A warning triangle goes on the top face of a motor housing, where a fitter sees it before touching the connector. The face is anodised aluminium, warm in service and exposed to damp.

Measure from the motor's mounting face. The rating plate ends at 98 and a small notice begins at 145, so the label has 47 along the shaft. Across the shaft, lengthwise grooves up to 5.3 wide and 1 deep lie on the centre line and 23 to each side. The label may bridge the middle one but must stay off the outer two, which leaves about 40. It carries no load, and must stay stuck for the motor's life. Yearly need: 1,500.

PET film stands damp and warmth, and a steel-rule die cuts it cleanly at this quantity. The label is an equilateral triangle of 36 side. With its corners rounded, it measures 33 by 29, so it fits the 47 x 40 space and stays off the outer grooves.

The label is 0.2 thick: 0.15 of film and 0.05 of adhesive. That lets it lie flat over the middle groove, yet leaves little edge to catch. The corners have a radius of 2, because a sharp point is where a label starts to peel.

A blank film would warn of nothing and wouldn't stick. So before it is cut, the film is printed in black on yellow with a border and the lightning flash, sign W012 of ISO 7010, for the 400 V at the connector. It is backed with a permanent acrylic adhesive, which holds well on anodised aluminium and stands damp and warmth. The face is wiped with alcohol before the label is pressed on. The print has no shape, so the program draws only the label's outline and thickness.

The part in build123d (millimetres):

```python
"""Warning label.

The origin is the triangle's centre, on the underside that sticks to the housing; one corner, the top of the printed sign, points along x.
On the motor the side opposite that corner lies along the shaft. The centre is 128 from the mounting face,
and 7 off the middle groove toward that side.
"""

import math
from build123d import *

WARNING_SIDE = 36
WARNING_T = 0.2  # printed film 0.15, acrylic adhesive 0.05


def polar(r, angle):
    return r * math.cos(math.radians(angle)), r * math.sin(math.radians(angle))


def outline(corners, plane=Plane.XY):
    """A closed outline through corners (x, y) or (x, y, radius)."""
    with BuildSketch(plane) as sketch:
        Polygon(*[c[:2] for c in corners], align=None)
        for x, y, radius in [c for c in corners if len(c) > 2]:
            fillet(sketch.vertices().sort_by_distance((x, y, 0))[0], radius)
    return sketch.sketch


def warning_corners():
    return [(*polar(WARNING_SIDE / math.sqrt(3), a), 2) for a in (0, 120, 240)]


with BuildPart() as label:
    extrude(outline(warning_corners()), WARNING_T)

result = label.part
```
